- Central housing of a 40 x 20 mm servo: holds motor, feedback potentiometer, board and gear shafts.
- Datum: centre of the servo's underside, z up. A cover meets it at z 2.7, a gear cover at z 24.3.
- Motor: 17 x 18 mm, front face z 20, y 9.65; front boss 5 x 0.9; 1.5 mm clocking hole 5.5 mm off axis. Its pinion reaches z 22.9.
- A 14.4 mm wheel at y 1.1, z 21.3 to 22.5, meshes with that pinion.
- Two 2 mm pins: y 1.1 from z 20; y 10.1 from z 25.2.
- A 14.8 mm wheel, z 22.9 to 24.8, turns on the second pin and stands on its socket at z 27.5. Its hub is hollow: 7.9 mm across up to z 24.5, then 4.7 mm.
- Output, y -9.7: a bush of 4.7 mm bore stands at z 25.2 and takes 130 N sideways. A 3 mm shaft passes through.
- Potentiometer: 11 mm across, below z 19.8, same axis; ears 7.4 mm out, at x 2.53, y -16.65 and x -2.53, y -2.75, upper faces z 14.9.
- Board: 17 mm wide, top face z 8.
- Four 2 mm screws at ±7.6, ±17.6.
- Lead: soft 5.4 x 3 mm neck at z 3, y -20, which the closed case squeezes to 2.6 mm high.
- 60 °C; 50,000 a year.

Everything here has to keep its place relative to everything else, so I mould one ABS piece: a tube with a 1 mm deck at z 20 to 21, cored from both ends. Gears live above the deck, motor and electronics below.

The motor's boss sits in a 5.05 mm hole, a peg takes its torque, and four crush ribs grip the can. The short pin must stand almost over the motor shaft, so a hood bridges the pinion and carries the pin's socket. The hood is open on one side, where the wheel drops into mesh. Both sockets are 0.03 mm tight.

The 130 N at the output is the worst load. The hollow boss is 6 mm across, with a step for the bush, and five gusseted ribs spread from it to walls and screw columns. Below the deck, two bosses take the potentiometer's ears, and ledges and a partition back the board. Thin lips at the upper seam locate the gear cover.

The part in build123d (millimetres):

```python
"""Middle case."""

import math
from collections import namedtuple
from itertools import product as pairs
from build123d import *

CASE_W = 20
CASE_L = 40
CORNER_R = 1
LOWER_SEAM, UPPER_SEAM = 2.7, 24.3
DRAFT, LONG_DRAFT = 1, 0.6
WALL = 1.2
RIB_T = 1
LIP_T = 0.65
LIP_H = 0.6
LIP_SIDE_L = 30
LIP_END_L = 10
LIP_INSET = 1.85  # from the outside to the inner face of the upper seam's lips
SCREW_X, SCREW_Y, COLUMN_R = 7.6, 17.6, 2
POT_SCREW_L = 6
SCREW_CLEAR_D = 2.2
SCREW_PILOT_D = 1.6
DECK_UNDER, DECK_Z = 20, 21
PARTITION_Y, PARTITION_T = 0.4, 1.2
LEDGE_X = 7.2
LEDGE_Y = -13.5
LEAD_IN, PIN_LEAD_IN, ROOT_R = 0.3, 0.15, 0.35
CLEAR = 0.2  # between faces that must not meet, so that both seams close
Stage = namedtuple("Stage", "module pinion wheel face shift pressure_angle backlash root_gap")
STAGE_1 = Stage(0.3, 10, 47, 1.2, 0.4, 20, 0.07, 0.3)  # the finest module that the hob cuts
STAGE_2 = Stage(0.3, 12, 48, 1.9, 0.3, 25, 0.06, 0.25)
STAGE_4 = Stage(0.6, 9, 27, 4.9, 0.25, 25, 0.03, 0.2)  # carries 73 N at stall
END_PLAY, DECK_GAP, WEB_T = 0.2, 0.3, 0.8
GEAR_GAP = END_PLAY + CLEAR  # a gear at the top of its float still clears its neighbour


def centres(stage):
    return stage.module * (stage.pinion + stage.wheel) / 2


def wheel_d(stage):
    return stage.module * (stage.wheel + 2 - 2 * stage.shift)


OUTPUT_Y = -9.7
CENTRE_PIN_Y = OUTPUT_Y + centres(STAGE_4)
SHORT_PIN_Y = CENTRE_PIN_Y + centres(STAGE_2)
MOTOR_Y = CENTRE_PIN_Y + centres(STAGE_1)
GEAR_1_Z = DECK_Z + DECK_GAP
GEAR_2_Z = GEAR_1_Z + STAGE_1.face + GEAR_GAP
GEAR_3_Z = GEAR_2_Z + STAGE_2.face + GEAR_GAP
OUTPUT_Z = GEAR_3_Z
PIN_D = 2
PIN_PRESS = 0.03
PIN_BOSS_D, CENTRE_PIN_Z, SHORT_PIN_Z = 4.4, DECK_UNDER, 25.2
GEAR_1_SEAT = GEAR_2_Z - GEAR_GAP - WEB_T
HOOD_D = 7
HOOD_UNDER = 23.2
HOOD_Z = 24.2
GEAR_2_SEAT = 27.5
HOOD_FACE_Y = CENTRE_PIN_Y + wheel_d(STAGE_1) / 2 + 0.15
SUPPORT_D, SUPPORT_BORE, SUPPORT_TOP = 6, 3.2, 28
SUPPORT_RIBS, SUPPORT_RIB_T, SUPPORT_RIB_L, SUPPORT_RIB_TOP, GUSSET_L = 5, 1.1, 9.4, UPPER_SEAM - CLEAR, 2.1
BUSH_BORE = 4.7
BUSH_Z = OUTPUT_Z
BUSH_PRESS = 0.06
MOTOR_D = 17
MOTOR_BOSS_D = 5
MOTOR_BOSS_H = 0.9
MOTOR_PLAY = 0.05
MOTOR_PEG_D = 1.4
MOTOR_PEG_R = 5.5
MOTOR_RIB_D, MOTOR_RIB_L, MOTOR_CRUSH = 1.2, 11, 0.1
POT_D, POT_H, POT_PLAY, POT_RIB_H = 11, 6.5, 0.1, 3
POT_EAR_T = 1.6
POT_SCREW_R = 7.4
POT_SCREW_ANGLE = 20
POT_BOSS_D = 4
POT_Z = DECK_UNDER - CLEAR
POT_UNDER = POT_Z - POT_H
POT_EARS = [Vector(0, side * POT_SCREW_R).rotate(Axis.Z, POT_SCREW_ANGLE) for side in (-1, 1)]
BOARD_Z = 7
BOARD_T = 1
LEAD_Z = 3
NECK_W = 5.4
NECK_H = 2.6
SCREW_PLACES = list(pairs((-SCREW_X, SCREW_X), (-SCREW_Y, SCREW_Y)))
POT_SCREW_PLACES = [(ear.X, OUTPUT_Y + ear.Y) for ear in POT_EARS]
OUTPUT, CENTRE_PIN, SHORT_PIN, MOTOR = (0, OUTPUT_Y), (0, CENTRE_PIN_Y), (0, SHORT_PIN_Y), (0, MOTOR_Y)


def lean(height, angle=DRAFT):
    """How far a drafted wall leans over its height."""
    return height * math.tan(math.radians(angle))


def disc(d, z, *places):
    """Circles at the height z."""
    with BuildSketch(Plane.XY.offset(z)) as sketch:
        with Locations(*places or [(0, 0)]):
            Circle(d / 2)
    return sketch.sketch


def pad(width, length, z, *places, r=0):
    """Rectangles at the height z."""
    with BuildSketch(Plane.XY.offset(z)) as sketch:
        with Locations(*places or [(0, 0)]):
            RectangleRounded(width, length, r) if r else Rectangle(width, length)
    return sketch.sketch


def level(builder, z):
    """The edges that lie flat at the height z."""
    return builder.edges().filter_by(lambda edge: all(abs((edge @ t).Z - z) < 1e-4 for t in (0, 0.3, 0.6)))


def rings(builder, z, *diameters):
    """The full circles at the height z, of about these diameters."""
    return level(builder, z).filter_by(lambda edge: edge.is_closed and any(abs(edge.length / math.pi - d) < 0.45 for d in diameters))


def window(width, height, y, z, r=0.3):
    """A rounded rectangle across the lead, facing -y."""
    with BuildSketch(Plane.XZ.offset(-y)) as sketch:
        with Locations((0, z)):
            RectangleRounded(width, height, r)
    return sketch.sketch


def room(inset, z, column_r, corner_r):
    """The inside of the case, with a screw column in each corner."""
    with BuildSketch(Plane.XY.offset(z)) as sketch:
        Rectangle(CASE_W - 2 * inset, CASE_L - 2 * inset)
        with GridLocations(2 * (SCREW_X + column_r), 2 * (SCREW_Y + column_r), 2, 2):
            RectangleRounded(4 * column_r, 4 * column_r, column_r, mode=Mode.SUBTRACT)
        if corner_r:
            fillet([v for v in sketch.sketch_local.vertices() if abs(v.X) > CASE_W / 2 - inset - 0.01 or abs(v.Y) > CASE_L / 2 - inset - 0.01], corner_r)
    return sketch.sketch


def drafted_room(inset, mouth, end, angle=LONG_DRAFT, column_r=COLUMN_R, corner_r=0.5):
    """A room's two outlines: it narrows from its mouth to its end."""
    less = lean(abs(end - mouth), angle)
    return [room(inset, mouth, column_r, corner_r), room(inset + less, end, column_r + less, corner_r)]


def lips(inset, z, play=0):
    """The four straight lips of the upper seam, or with play the rebates that take them."""
    reach = inset - LIP_T - play
    with BuildSketch(Plane.XY.offset(z)) as sketch:
        Rectangle(CASE_W - 2 * reach, LIP_SIDE_L + 2 * play)
        Rectangle(LIP_END_L + 2 * play, CASE_L - 2 * reach)
        if not play:
            Rectangle(CASE_W - 2 * inset, CASE_L - 2 * inset, mode=Mode.SUBTRACT)
    return sketch.sketch


def around(radius, count, centre=(0, 0), start=0):
    """Places evenly spaced on a circle."""
    return [Vector(centre) + Vector(radius, 0).rotate(Axis.Z, start + 360 * k / count) for k in range(count)]


def hood_opening():
    """What is cut off the hood, so that gear 1 drops past it into mesh with the motor pinion."""
    with BuildPart() as opening:
        extrude(pad(HOOD_D + 1, HOOD_D / 2, DECK_Z, (0, HOOD_FACE_Y - HOOD_D / 4)), GEAR_2_SEAT - DECK_Z, taper=-LONG_DRAFT)
    return opening.part


def support_ribs():
    """A half fan of ribs from the output boss to the walls and screw columns. Each rises to the boss's step in a gusset."""
    foot_r = SUPPORT_D / 2 + GUSSET_L
    with BuildPart() as ribs:
        with BuildSketch(Plane.XY.offset(DECK_Z)):
            with PolarLocations(SUPPORT_RIB_L / 2, SUPPORT_RIBS, start_angle=180, angular_range=180, endpoint=True):
                Rectangle(SUPPORT_RIB_L, SUPPORT_RIB_T)
        extrude(amount=BUSH_Z - DECK_Z, taper=DRAFT)
        with BuildSketch(Plane.XZ):
            Polygon((SUPPORT_D / 2, BUSH_Z), (foot_r, SUPPORT_RIB_TOP), (CASE_W, SUPPORT_RIB_TOP), (CASE_W, BUSH_Z), align=None)
        revolve(axis=Axis.Z, mode=Mode.SUBTRACT)
    return ribs.part


with BuildPart() as case:
    extrude(pad(CASE_W, CASE_L, LOWER_SEAM, r=CORNER_R), UPPER_SEAM - LOWER_SEAM, taper=LONG_DRAFT)
    chamfer(case.edges().group_by(Axis.Z)[-1], 0.15)

    # Gear room above the deck, motor and board room below it, stepped lips at the upper seam
    loft(drafted_room(LIP_INSET, UPPER_SEAM, DECK_Z), mode=Mode.SUBTRACT)
    loft(drafted_room(WALL, LOWER_SEAM, DECK_UNDER), mode=Mode.SUBTRACT)
    fillet(level(case, DECK_Z) + level(case, DECK_UNDER), ROOT_R)
    extrude(lips(LIP_INSET, UPPER_SEAM), LIP_H)
    chamfer(level(case, UPPER_SEAM + LIP_H), PIN_LEAD_IN)

    # Partition beside the motor and two ledges, which back the board, and two ribs beside the potentiometer
    board_top = BOARD_Z + BOARD_T
    extrude(pad(CASE_W - WALL, PARTITION_T, DECK_UNDER, (0, PARTITION_Y)), board_top - DECK_UNDER, taper=LONG_DRAFT)
    for inner_x, y, bottom in ((LEDGE_X, LEDGE_Y, board_top), (POT_D / 2 - CLEAR, OUTPUT_Y, DECK_UNDER - POT_RIB_H)):
        length = CASE_W / 2 - WALL / 2 - inner_x
        extrude(pad(length, RIB_T + 0.1, DECK_UNDER, *[(side * (inner_x + length / 2), y) for side in (-1, 1)]), bottom - DECK_UNDER, taper=LONG_DRAFT)

    # Two screw bosses, tied to end wall and partition, carry the potentiometer's ears; its seat is cut in them and the ribs
    ear_top = POT_UNDER + POT_EAR_T
    ties = [(x, y + math.copysign(POT_BOSS_D / 2, y - OUTPUT_Y)) for x, y in POT_SCREW_PLACES]
    extrude(disc(POT_BOSS_D, DECK_UNDER, *POT_SCREW_PLACES), ear_top - DECK_UNDER, taper=LONG_DRAFT)
    extrude(pad(2 * WALL, 1.6, DECK_UNDER, *ties), ear_top - DECK_UNDER, taper=LONG_DRAFT)
    extrude(disc(POT_D + POT_PLAY, DECK_UNDER, OUTPUT), ear_top - DECK_UNDER, taper=-LONG_DRAFT, mode=Mode.SUBTRACT)
    extrude(disc(SCREW_PILOT_D + 0.05, ear_top, *POT_SCREW_PLACES), POT_SCREW_L - POT_EAR_T + 0.6, taper=LONG_DRAFT, mode=Mode.SUBTRACT)
    extrude(disc(SCREW_CLEAR_D, ear_top, *POT_SCREW_PLACES), 0.6, taper=30, mode=Mode.SUBTRACT)

    # Four crush ribs that grip the motor's can, and a peg that takes its torque
    extrude(disc(MOTOR_RIB_D, DECK_UNDER, *around((MOTOR_D - MOTOR_CRUSH + MOTOR_RIB_D) / 2, 4, MOTOR)), -MOTOR_RIB_L, taper=LONG_DRAFT)
    extrude(disc(MOTOR_PEG_D, DECK_UNDER, (0, MOTOR_Y + MOTOR_PEG_R)), -MOTOR_BOSS_H, taper=5)

    # Hood over the motor pinion, open toward gear 1, and the two pins' lower sockets.
    # The centre pin goes through the deck and stops on the partition
    extrude(disc(HOOD_D + 0.1, DECK_Z, MOTOR), HOOD_Z - DECK_Z, taper=DRAFT)
    extrude(disc(PIN_BOSS_D, HOOD_Z, SHORT_PIN), GEAR_2_SEAT - HOOD_Z, taper=DRAFT)
    add(hood_opening(), mode=Mode.SUBTRACT)
    extrude(disc(MOTOR_BOSS_D + MOTOR_PLAY, DECK_UNDER, MOTOR), HOOD_UNDER - DECK_UNDER, taper=LONG_DRAFT, mode=Mode.SUBTRACT)
    extrude(disc(MOTOR_BOSS_D + MOTOR_PLAY + 2 * CLEAR, DECK_UNDER, MOTOR), LEAD_IN, taper=45, mode=Mode.SUBTRACT)
    extrude(disc(PIN_BOSS_D, DECK_Z, CENTRE_PIN), GEAR_1_SEAT - DECK_Z, taper=2 * DRAFT)
    for place, floor, mouth in ((CENTRE_PIN, CENTRE_PIN_Z, GEAR_1_SEAT), (SHORT_PIN, SHORT_PIN_Z, GEAR_2_SEAT)):
        extrude(disc(PIN_D - PIN_PRESS, floor, place), mouth - floor, mode=Mode.SUBTRACT)
        chamfer(rings(case, mouth, PIN_D), PIN_LEAD_IN)

    # Ribbed hollow boss that carries the output bush on a step
    extrude(disc(SUPPORT_D, BUSH_Z, OUTPUT), DECK_Z - BUSH_Z, taper=-LONG_DRAFT)
    extrude(disc(BUSH_BORE + BUSH_PRESS, BUSH_Z, OUTPUT), SUPPORT_TOP - BUSH_Z)
    chamfer(level(case, SUPPORT_TOP), LEAD_IN)
    with Locations(OUTPUT):
        add(support_ribs())
    extrude(disc(SUPPORT_BORE, SUPPORT_TOP, OUTPUT), DECK_UNDER - SUPPORT_TOP, taper=-LONG_DRAFT, mode=Mode.SUBTRACT)

    # Screw passages, cored from both ends
    for end in (LOWER_SEAM, UPPER_SEAM):
        extrude(disc(SCREW_CLEAR_D, (LOWER_SEAM + UPPER_SEAM) / 2, *SCREW_PLACES), end - (LOWER_SEAM + UPPER_SEAM) / 2, taper=-LONG_DRAFT, mode=Mode.SUBTRACT)

    # Notch for the strain relief's neck
    extrude(window(NECK_W, 2 * NECK_H, -CASE_L / 2 + 2 * WALL, LEAD_Z - NECK_H / 2), 3 * WALL, mode=Mode.SUBTRACT)

result = case.part
```
